The mirror housing of a flight simulator has a roof that lifts off in one piece when film or screen is renewed. Four equal segments of 40° make up most of it.

Heights are from the top face of the housing's upper ring, radii from its upright axis.

- At the rim the roof continues the housing's wall, at 3,449 mm radius.
- At the middle it is welded to a 10 mm aluminium half disc of 300 mm radius. The roof's outer face there is 1,110 mm high.
- Each segment rests on three cleats at 3,300 mm radius, one at its middle and one 13.3° to each side. Their tops slope at 18° and are 131 mm high; each has an M8 thread.
- The cleats are welded in place and may be a millimetre out.
- The roof keeps light out and moves at up to 0.6 g, or 1.1 g when a runaway jack is braked. Nobody stands on it.
- Needed: 80 a year.

Between disc and cleats the straight line is an 18° cone, which could be rolled. The rim could not: it has to turn from the slope into the upright wall. I round it with a 120 mm shoulder, which also stiffens the free edge. Cone and shoulder are drawn together over one punch, then the sheet is trimmed and drilled.

The material is 4 mm aluminium 5052-H32. It welds to the disc and to the next segment, and a segment weighs about 48 kg, so the four make a lid that a crane lifts easily. The plain sheet would give the crane nothing to hook to, so each segment has a fourth 11 mm hole, on its middle line at 2,300 mm radius, where it balances. A 100 mm square aluminium plate, 15 mm thick and tapped M10, is a piece of its own and is welded beneath it. It takes a swivelling eye, since the slings pull aslant, and a screw fills the thread between lifts.

Three 11 mm holes, drilled square to the slope, take the M8 screws. They leave 1.5 mm all round for cleats that are slightly out of place, and large washers cover them. The rim stands 0.1 mm above the ring and is not welded to it, so the lid comes away once its screws are out. Left bare, this joint would let light in, and a cleat that stands a millimetre high opens it to 1.1 mm. Opaque tape, 50 mm wide, covers it from outside, and goes on up the lid's two straight ends, which only meet the housing's end plates. It is peeled off before a lift, and renewed each time the lid goes on.

The part in FreeCAD (millimetres):

```python
"""Roof gore. z counts from 3,630 mm below the top face of the housing's upper ring."""

import math
import FreeCAD as App
import Part
from FreeCAD import Vector


def sin(angle):
    return math.sin(math.radians(angle))


def cos(angle):
    return math.cos(math.radians(angle))


def tan(angle):
    return math.tan(math.radians(angle))


Z = Vector(0, 0, 1)
DOME_Z = 3700
DOME_R = 3450
DOME_TOP = 3630
DOME_T = 4
GORE = 40
WELD_GAP = 0.1
SHOULDER, ROOF_SLOPE, CROWN_R = 120, 18, 300
MIRROR_RIBS = (-GORE / 3, 0, GORE / 3)


def sphere_radius(radius, centre, z):
    return math.sqrt(radius**2 - (z - centre) ** 2)


DOME_RIM = sphere_radius(DOME_R, DOME_Z, DOME_TOP)


def roof_height(r):
    return DOME_TOP + SHOULDER / cos(ROOF_SLOPE) + (DOME_RIM - SHOULDER - r) * tan(ROOF_SLOPE)


def half_section(points):
    """The face to revolve about z, from (r, z) corners; (r, z, radius) is reached by an arc, anticlockwise if the radius is positive."""
    edges = []
    for a, b in zip(points, [*points[1:], points[0]]):
        start, end = Vector(a[0], 0, a[1]), Vector(b[0], 0, b[1])
        if len(b) == 3:
            radius = b[2]
            chord = end - start
            rise = radius - math.copysign(math.sqrt(radius**2 - (chord.Length / 2) ** 2), radius)
            middle = (start + end) * 0.5 + Vector(chord.z, 0, -chord.x) * (rise / chord.Length)
            edges.append(Part.Arc(start, middle, end).toShape())
        else:
            edges.append(Part.LineSegment(start, end).toShape())
    return Part.Face(Part.Wire(edges))


def gore(profile, angle):
    """A segment of a shell of revolution, about the x-z plane, with a weld gap at each side."""
    half = half_section(profile).rotated(Vector(0, 0, 0), Z, -angle / 2)
    piece = half.revolve(Vector(0, 0, 0), Z, angle)
    tip = Vector(WELD_GAP / sin(angle / 2), 0, DOME_TOP)
    reach = 2 * DOME_R
    right = tip + Vector(cos(angle / 2), -sin(angle / 2), 0) * reach
    left = tip + Vector(cos(angle / 2), sin(angle / 2), 0) * reach
    wedge = Part.Face(Part.makePolygon([tip, right, left, tip])).extrude(Z * DOME_R)
    return piece.common(wedge)


def roof_line(depth):
    """Rim, end of the shoulder and crown of the roof, at a depth under its outer face."""
    r = SHOULDER - depth
    return [
        (DOME_RIM - depth, DOME_TOP + WELD_GAP),
        (DOME_RIM - SHOULDER + r * sin(ROOF_SLOPE), DOME_TOP + r * cos(ROOF_SLOPE)),
        (CROWN_R, roof_height(CROWN_R) - depth / cos(ROOF_SLOPE)),
    ]


LID_R, LID_HOLE, LID_BEARINGS, LID_NORMAL = 3300, 11, MIRROR_RIBS, Vector(sin(ROOF_SLOPE), 0, cos(ROOF_SLOPE))
CLEAT_TOP = Vector(LID_R, 0, roof_height(LID_R) - DOME_T / cos(ROOF_SLOPE))
LID_HOLES = [
    Part.makeCylinder(LID_HOLE / 2, 2 * DOME_T, CLEAT_TOP + LID_NORMAL * (DOME_T + 1), -LID_NORMAL).rotated(Vector(0, 0, 0), Z, angle)
    for angle in LID_BEARINGS
]
LIFT_R = 2300  # where the segment balances
LIFT_HOLE = Part.makeCylinder(LID_HOLE / 2, 2 * DOME_T, Vector(LIFT_R, 0, roof_height(LIFT_R)) + LID_NORMAL, -LID_NORMAL)  # for the lifting eye, whose tapped plate is welded beneath

outer, inner = roof_line(0), roof_line(DOME_T)
panel = gore([outer[0], (*outer[1], SHOULDER), outer[2], inner[2], inner[1], (*inner[0], DOME_T - SHOULDER)], GORE)
panel = panel.cut([*LID_HOLES, LIFT_HOLE])

result = panel
Part.show(result)
```
